This arm joins a drive wheel and a castor to a 95 kg indoor robot and rocks from -11 to 12 degrees on a 10 mm pin, in two plastic bushes of 12 mm outside diameter with 1 mm flanges, between cheeks 32.4 mm apart. Measured from the pin, the motor's 17 mm shaft lies 92 mm behind and 30 below, its flat facing down 7.5 mm from its centre for a cap with four M5 screws, 18 mm apart along the shaft and 32 across; an upright M12 x 25 castor stem seats 90 mm ahead and 15 below; and a shock absorber's fork, with an 8.4 mm slot and a 7 mm end radius, takes a 6 mm pin 50 mm behind and 17 below. The tyre, 52 mm outboard, brings 630 N off a sill and 20 N m of motor torque, the motor's 96 mm brake starts 16 mm outboard of the arm's middle, and 2,000 arms are needed a year.

Four interfaces must keep their places to one another, so I mill the arm from 6061-T6. Outline, axle seat and both pin holes come out of one set-up.

The body is 30 mm wide, which leaves 1 mm to the brake and 0.4 mm of side play between the cheeks with the bush flanges on. The shaft's seat is a slot open at the bottom, 17.1 mm wide, with 11.5 mm of metal over it, so the cap can pull the shaft up. Its screws pull with about 24 kN, which bends that metal by some 168 N m: as a simple beam about 250 MPa, slightly over the alloy's 240, so the clamp is to be tested.

Between axle and pivot the arm dips 2 mm clear under the absorber's fork, and only an 8 mm lug rises into the slot. Between pivot and axle block the arm is slimmest just ahead of the block, about 14 mm thick. There 630 N x 30 mm plus 20 N m gives 39 N m, or 40 MPa in bending; with the twist from the offset tyre it comes to about 60, against 240.

The nose is 20 mm high, all of it thread for the castor.

The part in CadQuery (millimetres):

```python
"""Swing arm. The origin lies on the floor under the axle, in the middle of the arm's width; x runs along the axle, y to the rear and z up. The pivot pin is at y = -92, z = 115."""

import cadquery as cq

WHEEL_R = 85
AXLE_D = 17
AXLE_FLAT = 7.5
ARM_W = 30
ARM_BOSS_R = 13
PIVOT_Y = -92
PIVOT_Z = 115
PIVOT_BUSH = 12
NOSE_Y = -182
NOSE_Z = 100
NOSE_H = 20
NOSE_TIP = 18
STEM_D = 12
BEAM_Z, BEAM_Y, FLANK_Y = (72, 89), (-60, -34), (-62, -78)  # the arm dips under the shock absorber
SEAT_HALF, SEAT_TOP, SEAT_SHOULDER = 24, 105, -9  # the block that holds the axle; ahead of its shoulder it slopes down under the shock absorber
CAP_Z = WHEEL_R - AXLE_FLAT
CAP_SCREWS = (18, 32)
SEAT_FOOT = CAP_Z + 0.5  # the cap stays clear of the arm, so that its screws squeeze the axle
DAMPER_Y = -42
DAMPER_FOOT = 98
DAMPER_PIN = 6
LUG_W = 8


def drill(d, place, plane="XY"):
    """The cutter for a through hole square to a plane."""
    return cq.Workplane(plane).moveTo(*place).circle(d / 2).extrude(500, both=True)


def rounded(corners):
    """A sketch from corners (x, y, radius)."""
    points = [(x, y) for x, y, _ in corners]
    sketch = cq.Sketch().polygon([*points, points[0]])
    for x, y, radius in corners:
        sketch = sketch.reset().vertices(cq.selectors.NearestToPointSelector((x, y, 0))).fillet(radius)
    return sketch.reset()


END_CHAMFER = 0.5
CAP_THREAD, CAP_DRILL = 11, 15


def arm_outline(lug):
    """The swing arm from the side, as (y, z), with or without the thin lug that the shock absorber straddles."""
    tip, top, (belly, beam) = NOSE_Y - NOSE_TIP, PIVOT_Z + ARM_BOSS_R, BEAM_Z
    flank = FLANK_Y[0] + (FLANK_Y[1] - FLANK_Y[0]) * (DAMPER_FOOT - beam) / (top - beam)
    ridge = [(-29, 92.2, 6.2), (DAMPER_Y + 6, DAMPER_FOOT + 9, 6), (DAMPER_Y - 6, DAMPER_FOOT + 9, 6), (flank, DAMPER_FOOT, 6.2)] if lug else [(BEAM_Y[1], beam, 10), (FLANK_Y[0], beam, 8.5)]
    under = [(tip, NOSE_Z, 2), (PIVOT_Y - 2, NOSE_Z, 20), (BEAM_Y[0], belly, 10), (BEAM_Y[1], belly, 10), (-SEAT_HALF - 2, SEAT_FOOT, 8.5), (SEAT_HALF, SEAT_FOOT, 1)]
    back = [(FLANK_Y[1], top, 10), (PIVOT_Y - ARM_BOSS_R, top, 30), (NOSE_Y + NOSE_TIP, NOSE_Z + NOSE_H, 30), (tip, NOSE_Z + NOSE_H, 4)]
    return rounded([*under, (SEAT_HALF, SEAT_TOP, 3), (SEAT_SHOULDER, SEAT_TOP, 8), *ridge, *back])


body = arm_outline(False)
lug = arm_outline(True).face(body, mode="s")
arm = cq.Workplane("YZ").placeSketch(body).extrude(ARM_W / 2, both=True)
arm = arm.union(cq.Workplane("YZ").placeSketch(lug).extrude(LUG_W / 2, both=True))

# the axle's seat, open at the foot
seat = AXLE_D / 2 + 0.05
arm = arm.cut(
    cq.Workplane("YZ")
    .center(0, WHEEL_R + AXLE_D / 2 - seat - 10)
    .slot2D(20 + 2 * seat, 2 * seat, 90)
    .extrude(ARM_W, both=True)
)

arm = arm.cut(drill(PIVOT_BUSH - 0.02, (PIVOT_Y, PIVOT_Z), "YZ"))
arm = (
    arm.edges("%CIRCLE")
    .filter(lambda e: abs(2 * e.radius() - PIVOT_BUSH) < 0.1 and e.IsClosed())
    .chamfer(END_CHAMFER)
)
arm = arm.cut(drill(DAMPER_PIN + 0.1, (DAMPER_Y, DAMPER_FOOT), "YZ"))
arm = arm.cut(drill(STEM_D, (0, NOSE_Y)))  # M12

screws = cq.Workplane("XY", origin=(0, 0, SEAT_FOOT)).rarray(*CAP_SCREWS, 2, 2)
arm = arm.cut(screws.circle(2.5).extrude(CAP_THREAD, combine=False))
arm = arm.cut(screws.circle(2.1).extrude(CAP_DRILL, combine=False)) if False else arm.cut(
    cq.Workplane("XY", origin=(0, 0, SEAT_FOOT)).rarray(*CAP_SCREWS, 2, 2).circle(2.1).extrude(CAP_DRILL)
)

result = arm
```
